- An oven's base has two hand holes, through which temperature bulbs are fitted and changed. This part closes one of them from below.
- Behind it lie 120 V wires, so it must not come off without a tool, and it must be earthed.
- Datum: middle of the hand hole, which is 118 mm in x and 90 mm in y, with 8 mm corners.
- The base is 1.52 mm steel, powder coated, with 3.3 mm holes for 4.2 mm tapping screws at x ±65, y ±35.
- Room on the underside: a screw head begins at x 74 on the outer side, and air slots begin at y 63 toward the back. The bench is 15 mm below the base.
- Dry indoor air; no load but handling.
- Two per oven, 800 a year.

This is a flat plate, 142 x 106 mm, laser-cut from 1.21 mm aluminium. It laps the hand hole by 12 mm at the ends that take the screws and by 8 mm along the other two sides. The wider lap gives an 8 mm screw head a full seat: the head reaches x 69 and the plate ends at x 71. The plate also stays 3 mm short of the neighbouring screw head and 10 mm short of the air slots.

Earthing decides the finish. The base is painted, so a plate that merely lies on it makes no sure contact. The tapping screws cut into the base's steel, and their heads press on the cover. I therefore leave the cover bare, and aluminium can stay bare indoors without rusting.

The four holes are 4.5 mm, which lets the 4.2 mm screws pass freely.

The model, in build123d:

```python
"""Base cover. Left bare, so that its screws earth it."""

from build123d import *

COVER_T = 1.21
CLEAR = {3: 3.4, 4: 4.5, 5: 5.5, 6: 6.6, 8: 9}  # clearance holes
HATCH_W, HATCH_L, HATCH_R, HATCH_LAP = 118, 90, 8, (12, 8)  # hand holes in the base under the bulb pockets, and their covers' lap
HATCH_HOLES = [(x, y) for x in (-65, 65) for y in (-35, 35)]

with BuildPart() as cover:
    with BuildSketch():
        RectangleRounded(HATCH_W + 2 * HATCH_LAP[0], HATCH_L + 2 * HATCH_LAP[1], HATCH_R)
    extrude(amount=COVER_T)
    with Locations(*HATCH_HOLES):
        Hole(CLEAR[4] / 2)

result = cover.part
```
